Design the outer half of a ball joint at the end of a delta robot's forearm rod. Twenty-four are needed in a year. Sizes count from the ball's centre.

- Ball: 11.94 mm steel on a 4.5 mm neck, leaving at right angles to the rod; a collar of 8 mm begins 10 mm out, and a flat lug, 14 mm wide, stands at 15 mm
- The stud is inserted from the far side, collar and M5 thread first
- That side is closed by a plug, M14 x 1, whose cone sets the play and which must be locked against turning
- Rod: carbon tube 12 x 10 mm, its end 22 mm from the centre, with a 3 mm cross pin at 29 mm
- Swing 35° to every side, load 90 N along the rod, both ways
- No lubrication

Steel on PA6 runs dry, so the body itself can be the bearing and needs no liner. It is turned to 21 mm; ball seat, plug thread and mouth are then milled from the two sides.

The spherical seat is cut off 2.7 mm from the centre. That leaves a mouth of 10.7 mm: the 8 mm collar passes, the ball doesn't. Along the rod the seat's band, 3.2 mm wide, carries 90 / (3.2 x 12) = 2.3 MPa.

A full round body would strike the lug when it swings: its side, 15 mm along the rod, would reach 10.5 cos 35° + 15 sin 35° = 17.2 mm against 15. So the stud's side is cut flat to 16 mm and then ramps out to full width.

The rod is glued 14 mm deep, and a 3 mm pin through both carries the load even if the glue fails. An M3 thread in the end takes a soft-tipped screw that locks the plug.

CAD program (FreeCAD, mm):

```python
"""Socket. The rod runs along +z from the ball's centre; the stud leaves toward -x, the lid closes +x."""

import math
import FreeCAD as App
import Part
from FreeCAD import Vector

SPRING_PIN_D = 3
LEAD_IN = 0.5
BOND = 0.1
BALL_SEAT = 12
SOCKET_D, SOCKET_HEAD, SOCKET_TAIL, SOCKET_END_R = 21, 11, 36, 6
SOCKET_MOUTH, SOCKET_RAMP, SOCKET_LID_FACE, SOCKET_FLOOR = 2.7, 16, 7.5, 0.5
LID_D = 14
LID_PITCH = 1
LID_THREAD_END = 2.2
LID_LOCK = 4.8
LOCK_D, LOCK_THREAD = 3, 6
ROD_D = 12
ROD_START = 22
ROD_PIN_Z = (ROD_START + SOCKET_TAIL) / 2
X, Y, Z = Vector(1, 0, 0), Vector(0, 1, 0), Vector(0, 0, 1)


def barrel(d, x0, x1):
    """A cylinder along x between limits."""
    return Part.makeCylinder(d / 2, x1 - x0, Vector(x0, 0, 0), X)


r, ramp = SOCKET_D / 2, SOCKET_D / 2 - SOCKET_MOUTH

# Turned body with its rounded end and the rod's bore
bore = (ROD_D + BOND) / 2
end_x, end_z = r - SOCKET_END_R, SOCKET_END_R - SOCKET_HEAD
mid = SOCKET_END_R * math.sqrt(0.5)
end_start = Vector(end_x, 0, -SOCKET_HEAD)
end_stop = Vector(r, 0, end_z)
end_arc = Part.Arc(end_start, Vector(end_x + mid, 0, end_z - mid), end_stop).toShape()
side = Part.makePolygon([
    end_stop,
    Vector(r, 0, SOCKET_TAIL - 1),
    Vector(r - 1, 0, SOCKET_TAIL),
    Vector(bore + LEAD_IN, 0, SOCKET_TAIL),
    Vector(bore, 0, SOCKET_TAIL - LEAD_IN),
    Vector(bore, 0, ROD_START),
    Vector(0, 0, ROD_START),
    Vector(0, 0, -SOCKET_HEAD),
    end_start,
])
socket = Part.Face(Part.Wire([end_arc] + side.Edges)).revolve(Vector(0, 0, 0), Z, 360)

# Mouth on the stud's side, with a ramp up to the full diameter
outer = r + 1
mouth = Part.Face(Part.makePolygon([
    Vector(-SOCKET_MOUTH, -SOCKET_D, -SOCKET_D),
    Vector(-SOCKET_MOUTH, -SOCKET_D, SOCKET_RAMP),
    Vector(-outer, -SOCKET_D, SOCKET_RAMP + ramp + 1),
    Vector(-outer, -SOCKET_D, -SOCKET_D),
    Vector(-SOCKET_MOUTH, -SOCKET_D, -SOCKET_D),
]))
socket = socket.cut(mouth.extrude(Vector(0, 2 * SOCKET_D, 0)))

# Flat for the lid
socket = socket.cut(Part.makeBox(
    SOCKET_D, 2 * SOCKET_D, SOCKET_D + SOCKET_HEAD,
    Vector(SOCKET_LID_FACE, -SOCKET_D, -SOCKET_D)))

# Ball seat and lid thread
socket = socket.cut(Part.makeSphere(BALL_SEAT / 2, Vector(0, 0, 0), X))
socket = socket.cut(barrel(BALL_SEAT, 0, r))
socket = socket.cut(barrel(LID_D - LID_PITCH, SOCKET_FLOOR, r))
socket = socket.cut(barrel(LID_D, LID_THREAD_END, r))

# a set screw with a soft tip locks the lid
socket = socket.cut(Part.makeCylinder(LOCK_D / 2, LOCK_THREAD + 1, Vector(LID_LOCK, 0, -SOCKET_HEAD - 1), Z))

# Spring pin through the rod
socket = socket.cut(Part.makeCylinder(SPRING_PIN_D / 2, SOCKET_D + 2, Vector(0, -outer, ROD_PIN_Z), Y))

result = socket.removeSplitter()
Part.show(result)
```
